Between the side walls of a toy robot, above a passage for toy cars, one part must hold the hip lock and the cockpit. Positions are (back, up) from the hip axis; widths are from the centre plane.
- Side walls: inner faces at 47, with pads that stand 3 inward, to 44. Slots through the pads take tenons 1.8 high, from height -31, at -110 to -90, -25 to -15 and 48 to 63 back, with 0.1 clear all round.
- Hip bar on the axis, 9.24 over corners; it needs holding until the legs are fitted. It carries a 44 mm wheel with a hub 30.4 long.
- Lock slider: 3.6 thick, foot at -30 from 4.5 forward to 32 back, moves down 4.6. Its bolt, 16 wide and 5 thick, pushes up to 460 N back, or 57 N forward, just under -22.6.
- Slider spring: 7.6 diameter, seat at -45.
- Hip springs: each presses down 11 N at (38, -10.5), width 13.
- Cockpit screws, 2.6 mm: 100 forward at widths of 28, and 44 forward on centre.
- Nothing below -49.
- 60,000 a year.

One ABS moulding does all of this, so the lock's parts keep their places to each other. It is a 1.8 mm deck with a raised rim, drawn upward. Tenons on its edges enter the side walls and pass the lock's load to them.

The bolt bears between two jaws, 5.4 mm apart at the top, so the thin slider is spared the 460 N. The jaws run across to both webs, and have to prove that load in a test. Below them a trough guides the slider, and its floor is the stop after 4.6 mm. A cup under the trough seats the spring and ends at -46.8, above the car passage.

Two webs, 2.8 mm thick at the foot, rise past the axis. Their 9.7 mm holes clear the bar's corners and hold it in line until the legs are on. These holes need a slide on each side of the mould. Cross beams brace the webs, and a rib between them takes the hip springs' long ends. Windows lighten the deck.

The model, in CadQuery:

```python
"""Frame. x runs across from the centre plane, y to the back and z up; the hip axis lies at y 232, z 97."""

import cadquery as cq

WALL = 1.8
DRAFT = 1
RIB_DRAFT = 0.6
CLEAR = 2.9
HIP = (232, 97)
FLANK_IN = 47
ROOF_SEAT = 122
FRAME_Z, FRAME_TENONS = 66, [(122, 142), (207, 217), (280, 295)]
FRAME_BEAMS, BEAM_TOP, RAIL_TOP = (212, 288), 80, 75
FRAME_WINDOWS = [(6, 38, 138, 207, 5), (21, 38, 216, 284, 5), (5, 13, 242, 265, 3), (2, 13, 274, 285, 3), (3, 20, 123, 135, 4)]
FRAME_WEB, WEB_X = [(211, 80), (217, 80), (224, 105), (240, 105), (247, 80), (263, 80), (267, 90), (273, 90), (277, 80), (289, 80)], (15.2, 18)  # the two webs that carry the latch
SHAFT_HOLE = 9.7  # in the webs; it clears the hexagon's corners, and holds the shaft in line until the legs are on
FRAME_SCREWS = [(-28, 132), (28, 132), (0, 188)]
TENON_X = FLANK_IN - 0.2
LATCH_D = 44
LATCH_STROKE, OVERTRAVEL = 4, 0.6  # the lock's stroke, and what is then left above the trough's floor
BOLT_T = 5
BOLT_HALF = 8
SLIDER_T = 3.6
SLIDER_BACK = (255, 264)
SLIDER_FOOT = 67
SPRING_FLOOR = 52
LEDGE_HALF = 4.5
HIP_WIRE = 1.6
HIP_COIL_D = 19.5
HIP_SEAT_Y = 270
SPRINGS = {
    "latch": (0.5, 7.6, 7, 25, SLIDER_FOOT - SPRING_FLOOR),  # wire, outside diameter, active coils, free length, fitted length
}


def block(start, end, outline, taper=DRAFT, inset=0):
    """Extrudes a rectangle (x0, x1, y0, y1, corner radius) from start to end, narrowing by the draft."""
    x0, x1, y0, y1, *radius = outline
    face = cq.Sketch().rect(x1 - x0 - 2 * inset, y1 - y0 - 2 * inset)
    if radius:
        face = face.vertices().fillet(radius[0] - inset).reset()
    return (
        cq.Workplane("XY", origin=((x0 + x1) / 2, (y0 + y1) / 2, start))
        .placeSketch(face)
        .extrude(end - start, taper=taper)
    )


def pair(solid):
    return solid.mirror("YZ", union=True)


def frame_shell():
    """The car passage's ceiling, before the holes for the hip bar. It carries the cockpit, guides the latch and takes the legs' torque to the flanks."""
    top, half, (y, z) = FRAME_Z + WALL, FLANK_IN - 4.5, HIP
    deck = (-half, half, FRAME_TENONS[0][0] - 4, FRAME_TENONS[-1][1] + 1, 4)
    stop, cup = SLIDER_FOOT - LATCH_STROKE - OVERTRAVEL, SPRINGS["latch"][1]
    trough = (-SLIDER_T / 2 - 0.25, SLIDER_T / 2 + 0.25, y - LEDGE_HALF - 0.5, SLIDER_BACK[1] + 0.5)
    jaws = (-BOLT_HALF - 0.5, BOLT_HALF + 0.5, y - BOLT_T / 2 - 0.2, y + BOLT_T / 2 + 0.2)
    jaw_top = z - LATCH_D / 2 - 0.6

    shell = block(FRAME_Z, top + 3, deck).cut(block(top + 3, top, deck, inset=1.6))
    for tenon in FRAME_TENONS:
        shell = shell.union(block(FRAME_Z, top, (-TENON_X, TENON_X, *tenon), taper=0))
    for window in FRAME_WINDOWS:
        shell = shell.cut(pair(block(top, FRAME_Z, window)))

    # two webs between two cross beams, and between the webs the rib on which the hip springs lie
    slope = pair(
        cq.Workplane("XZ", origin=(0, FRAME_BEAMS[1] + 2, 0))
        .polyline([(WEB_X[1] + 4, BEAM_TOP), (half, top + 3), (half, BEAM_TOP)])
        .close()
        .extrude(FRAME_BEAMS[1] - FRAME_BEAMS[0] + 4)
    )
    for v in FRAME_BEAMS:
        beam = block(top, BEAM_TOP, (-half + 1, half - 1, v - 1, v + 1), taper=RIB_DRAFT)
        shell = shell.union(beam.cut(slope))
    above_web = (
        cq.Workplane("YZ")
        .polyline([*FRAME_WEB, (FRAME_WEB[-1][0], ROOF_SEAT), (FRAME_WEB[0][0], ROOF_SEAT)])
        .close()
        .extrude(half, both=True)
    )
    web = block(top, FRAME_WEB[2][1], (*WEB_X, *FRAME_BEAMS), taper=RIB_DRAFT).cut(above_web)
    shell = shell.union(pair(web))
    shell = shell.union(
        block(
            top,
            z - (HIP_COIL_D + HIP_WIRE) / 2,
            (-WEB_X[0] - 1, WEB_X[0] + 1, HIP_SEAT_Y - 1.2, HIP_SEAT_Y + 1.2),
            taper=RIB_DRAFT,
        )
    )

    # the bolt runs between two jaws, the slider in a trough whose floor is its stop, and its spring stands in a cup
    spring_axis = cq.Workplane("XY", origin=(0, y, 0))
    shell = (
        shell.union(block(top, jaw_top, (-WEB_X[0] - 1, WEB_X[0] + 1, jaws[2] - 3, jaws[3] + 3), taper=RIB_DRAFT))
        .cut(pair(block(jaw_top, top, (BOLT_HALF + 2.3, WEB_X[0] - 0.8, jaws[2], jaws[3]), taper=RIB_DRAFT)))
        .union(block(FRAME_Z, stop - WALL, trough, inset=-WALL))
        .union(block(FRAME_Z, stop - WALL, jaws, inset=-WALL))
        .union(
            spring_axis.workplane(offset=FRAME_Z)
            .circle((cup + 4.6) / 2)
            .extrude(SPRING_FLOOR - WALL - FRAME_Z, taper=DRAFT)
        )
        .cut(block(jaw_top, stop, trough, taper=RIB_DRAFT))
        .cut(block(jaw_top, stop, jaws, taper=RIB_DRAFT))
        .cut(
            spring_axis.workplane(offset=jaw_top)
            .circle((cup + 1) / 2)
            .extrude(SPRING_FLOOR - jaw_top, taper=RIB_DRAFT)
        )
    )

    # a rail along each edge ties the front beam to the front tenon
    rail = (half - 1.9, half - 0.2, FRAME_TENONS[0][0] + 1, FRAME_BEAMS[0] + 3)
    shell = shell.union(pair(block(top, RAIL_TOP, rail, taper=RIB_DRAFT)))
    screws = cq.Workplane("XY", origin=(0, 0, FRAME_Z)).pushPoints(FRAME_SCREWS).circle(CLEAR / 2).extrude(WALL)
    return shell.cut(screws)


shaft = cq.Workplane("YZ", origin=(0, *HIP)).circle(SHAFT_HOLE / 2).extrude(WEB_X[1], both=True)

result = frame_shell().cut(shaft)
```
